- Top cover of a bench instrument; it also locates a 7 kg sampler. 500 a year.
- Datum: x from mid-width, y rearward from 90 in front of the front frame, z from the bench.
- Rests on three frame flanges at z 444.5. M4 nuts: (-80, 35, 83; y 102), (-80, 126; y 324.5), (±125; y 543). The deck is earthed through their screws.
- Side panels: outer faces x ±160, top edges z 425.5. Rear face y 555.
- Sampler bar, x 99 to 157, y 92 to 389: M5 screws at x 107 and 145, y 159 and 374. The sampler overhangs the right side; its weight acts at about x 185, y 160.
- Lifting out from below: injector head, 38 across at (52, 149), tubes within x 17 to 75; detector, 54 across at (-79, 149), tubes from x -112. By y 202 the tubes have turned rearward and down. A detector probe and its lead reach y 255.
- Detector cover: tongues 12 x 2 at (-115, 93.25), (-43, 93.25), (-115, 330.75), (-58, 330.75); M3 screw at (-5.5, 248).
- Detector leads pass at (-79, 280) in a 16 mm bushing.

The bar crosses the front and middle frames, whose flanges bear the sampler's 70 N. But the weight acts 30 mm outside the flanges' ends at x 155, so the bar also pulls the sheet up at its inner screws, 48 mm inside those ends, with 70 x 30 / 48 = 44 N. If the front one took it all, the 77 mm strip beside the injector's opening would see about 65 MPa even without its skirt, under half of mild steel's yield of 140 MPa. That allows 1.5 mm steel, laser-cut, folded and powder coated. Patches under the M4 screws' heads are masked from the coat, which would otherwise cut the deck off from earth.

Two 20 mm skirts stiffen the long edges and end 0.5 mm above the side panels. The bends have a 3 mm inside radius. The injector's opening is 81 x 109 and the detector's 102 x 102, large enough for both to come up with their tubes on. A narrower opening runs on from the detector's to y 262 for the probe and its lead.

The sheet is too thin to tap for M5, so the sampler's four screws and the cover's M3 screw get pressed-in nuts from below. The tongues' slots are 0.4 mm larger than the tongues each way. Their uneven spacing lets the cover seat one way only.

The model, in FreeCAD:

```python
"""Deck."""

import FreeCAD as App
import Part
from FreeCAD import Vector

HALF = 160  # half the body's width
FRONT, BULKHEAD, REAR = 90, 335, 555  # faces of the three upright frames
DECK = 446
SHEET = 1.5
FLANGE_HOLE = 12
FRAME_TOP = DECK - SHEET
DECK_SKIRT = 20
WALL = 2.5
CLEAR = {2.5: 2.9, 3: 3.4, 4: 4.5, 5: 5.5}  # clearance holes
CLINCH = {3: (4.2, 6.3, 1.5), 4: (5.4, 7.9, 2), 5: (6.4, 8.7, 2)}  # shank, body, height
FRAME_ROWS = (FRONT + FLANGE_HOLE, BULKHEAD + SHEET - FLANGE_HOLE, REAR - FLANGE_HOLE)
DECK_SCREWS = [(-80, 35, 83), (-80, 126), (-125, 125)]  # x, by frame
HOOD_Y = (92, 332)
HOOD_SCREW = (-5.5, 248)  # in a lug at its right foot
HOOD_TONGUES = [(x, y) for row, y in (((-115, -43), HOOD_Y[0] + WALL / 2), ((-115, -58), HOOD_Y[1] - WALL / 2)) for x in row]  # uneven, so that it seats one way only
DETECTOR = (-79, 149)
DECK_OPENINGS = [((2, 83), (116, 225)), ((-130, -28), (116, 218)), ((-94, -64), (200, 262))]  # through which the injector's head and the detector's tower lift out on their tubes; the last passes the probes
DECK_LEAD = (DETECTOR[0], 280)
SMALL_BUSHING = 16
CAROUSEL = (207, 59)
BAR_SCREWS = [(x, y) for x in (-100, -62) for y in (100, 315)]


def on_sampler(points):
    return [(x + CAROUSEL[0], y + CAROUSEL[1]) for x, y in points]


def holes(points, d):
    return [Part.makeCylinder(d / 2, SHEET, Vector(x, y, FRAME_TOP)) for x, y in points]


def oblong(u, v, r):
    """An opening through the deck, its corners rounded."""
    box = Part.makeBox(u[1] - u[0], v[1] - v[0], SHEET, Vector(u[0], v[0], FRAME_TOP))
    return box.makeFillet(r, [e for e in box.Edges if e.BoundBox.ZLength > SHEET / 2])


def block(half, top, r):
    """A block as long as the deck, its two long top edges rounded."""
    bottom = DECK - DECK_SKIRT
    box = Part.makeBox(2 * half, REAR - FRONT, top - bottom, Vector(-half, FRONT, bottom))
    edges = [e for e in box.Edges if e.CenterOfMass.z > top - 0.01 and abs(e.CenterOfMass.x) > half - 0.01]
    return box.makeFillet(r, edges)


def slots(points, length, width):
    r = width / 2
    a = length / 2 - r
    shapes = []
    for x, y in points:
        at = Vector(x, y, FRAME_TOP)
        p1, p2 = at + Vector(-a, -r, 0), at + Vector(a, -r, 0)
        p3, p4 = at + Vector(a, r, 0), at + Vector(-a, r, 0)
        wire = Part.Wire([
            Part.LineSegment(p1, p2).toShape(),
            Part.Arc(p2, at + Vector(a + r, 0, 0), p3).toShape(),
            Part.LineSegment(p3, p4).toShape(),
            Part.Arc(p4, at + Vector(-a - r, 0, 0), p1).toShape(),
        ])
        shapes.append(Part.Face(wire).extrude(Vector(0, 0, SHEET)))
    return shapes


def deck_screws():
    return [(x, y) for row, y in zip(DECK_SCREWS, FRAME_ROWS) for x in row]


bend = 3  # inside radius
part = block(HALF, DECK, bend + SHEET).cut(block(HALF - SHEET, FRAME_TOP, bend))

cuts = holes(deck_screws(), CLEAR[4])
cuts += [oblong(*opening, 6) for opening in DECK_OPENINGS]
cuts += holes([DECK_LEAD], SMALL_BUSHING)
cuts += holes(on_sampler(BAR_SCREWS), CLINCH[5][0])
cuts += slots(HOOD_TONGUES, 12.4, 2.4)
cuts += holes([HOOD_SCREW], CLINCH[3][0])
for tool in cuts:
    part = part.cut(tool)

result = part.removeSplitter()
Part.show(result)
```
